- Base of a stand on which a needle cassette of 4.8 kg is lowered out of a machine and carried to the sink. 100 a year.
- Four posts, 12.7 mm across with M4 threads in their feet, stand on it at (±77, ±62) from its centre. They hold the cassette's underside about 67 mm up; the needles hang 43 mm below that.
- It sits on a nest with two 7.94 mm coned pins at (±78, 3), 10 mm high.
- Guide pins leave it a space of 173 mm in x, and end the space at y = 83.5 mm behind.
- It must not seat if turned round.
- Hands carry it by its edges and must be shielded from the needles.
- Between uses it stands on a painted floor. Oil and washing-up water reach it.

A flat plate does all of this: 4.76 mm 6061, laser-cut to 172 x 166 mm, then drilled, countersunk and anodised. It covers the whole needle field from below, and the needle tips end 24 mm above it.

The cassette's 47 N is shared by four posts, about 12 N each, so thickness isn't a matter of strength. It is needed for the posts' M4 countersunk screws. These lie flush underneath, so the plate sits flat on the nest and doesn't scratch the floor. About 2.5 mm of metal stay under each head's cone.

One pin enters an 8.2 mm hole, the other a slot of the same width that gives 1.5 mm in x, so the pins' spacing can't jam it.

Hole and slot lie 3 mm off the plate's middle. The right way round, its rear edge clears the guides by 0.5 mm. Turned round, that edge would lie 6 mm further back and foul them.

The model, in OpenSCAD:

```openscad
// Cradle plate. Sits on the nest's pins, which otherwise carry a tray of TRAY_W x TRAY_L, and shields hands from the needles.

$fn = 96;

TRAY_W = 172;
TRAY_L = 160;
TRAY_OFF = 3;  // along y: from the plate's middle back to the nest's pins
TRAY_PIN_X = 78;
TRAY_SLOT = 1.5;
CRADLE = [TRAY_W, TRAY_L + 2 * TRAY_OFF, 4.76];
CRADLE_HOLE = 8.2;
CRADLE_POSTS = [154, 124];
CLEAR = 4.5;
SUNK_HEAD = 8.96;  // diameter
EPS = 0.01;

// Sinks a hole down from z = 0, with a lead-in chamfer.
module bore(d, depth, lead = 0) {
    translate([0, 0, -depth - EPS])
        cylinder(d = d, h = depth + 2 * EPS);
    if (lead > 0)
        translate([0, 0, -lead])
            cylinder(r1 = d / 2, r2 = d / 2 + lead + EPS, h = lead + EPS);
}

module countersunk(depth) {
    bore(CLEAR, depth, (SUNK_HEAD - CLEAR) / 2);
}

// Sinks a slot for a pin of diameter d that moves through length.
module slot(d, length, depth) {
    hull()
        for (i = [-1, 1])
            translate([i * length / 2, 0, 0])
                bore(d, depth);
}

// A slab with round corners, from z = 0 up.
module plate(size, r) {
    linear_extrude(size[2])
        offset(r = r)
            square([size[0] - 2 * r, size[1] - 2 * r], center = true);
}

difference() {
    plate(CRADLE, 4);

    translate([-TRAY_PIN_X, TRAY_OFF, CRADLE[2]])
        bore(CRADLE_HOLE, CRADLE[2]);

    translate([TRAY_PIN_X, TRAY_OFF, CRADLE[2]])
        slot(CRADLE_HOLE, TRAY_SLOT, CRADLE[2]);

    for (i = [-1, 1], j = [-1, 1])
        translate([i * CRADLE_POSTS[0] / 2, j * CRADLE_POSTS[1] / 2, 0])
            rotate([180, 0, 0])
                countersunk(CRADLE[2]);
}
```
